The idler wheels of a toy-sized tracked robot turn on fixed M4 screws, and each wheel needs two of these bearing pieces, one from either face, which comes to 40,000 a year. The wheel is acetal, 13 mm thick with an 8.1 mm bore, and must keep 0.3 to 0.5 mm of end play while the pieces are clamped hard between the screw's head, 7 mm across flats, and a spacer 7.9 mm in diameter. The track loads the wheel with up to 27 N at 188 rpm, indoors and without oil.

The clamp force must pass through the bearing and not through the wheel, so the two bushes meet inside it. Each is 6.7 mm long under its flange. Together they make 13.4 mm against the wheel's 13, which leaves 0.4 mm of end play however hard the screw is tightened.

The bushes are turned from stainless steel 303, which runs dry against acetal and does not creep under the clamp. Brass C360 would do both too and turn faster from bar. But it holds about 3% lead, 300 times the 0.01% that US law allows in a product for children, and children handle these pieces as they build the robot. Steel 303 owes its free cutting to sulphur, not to lead. The outside is 7.9 mm, for 0.2 mm of running play, and the bore is 4.1 mm for the M4 screw. The load is only 27 / (7.9 × 13) = 0.26 MPa.

A flange 9.5 mm across and 0.5 mm thick overlaps the wheel's bore by 0.7 mm all round and keeps the wheel from wandering. The inner end has a 0.3 mm chamfer, so that a child can start it in the bore.

The part in CadQuery (millimetres):

```python
"""Axle bush of stainless steel 303. It stands on the wheel's middle plane, its flange outside."""

import cadquery as cq

WHEEL_W = 13
BUSH_D, BUSH_BORE, BUSH_FLANGE_D, BUSH_FLANGE_T, END_PLAY = 7.9, 4.1, 9.5, 0.5, 0.4
BUSH_L = (WHEEL_W + END_PLAY) / 2

BUSH_CHAMFER = 0.3

result = (
    cq.Workplane("XY")
    .circle(BUSH_D / 2)
    .extrude(BUSH_L)
    .faces("<Z")
    .edges()
    .chamfer(BUSH_CHAMFER)
    .union(cq.Workplane("XY", origin=(0, 0, BUSH_L)).circle(BUSH_FLANGE_D / 2).extrude(BUSH_FLANGE_T))
    .cut(cq.Workplane("XY").circle(BUSH_BORE / 2).extrude(BUSH_L + BUSH_FLANGE_T))
)
```
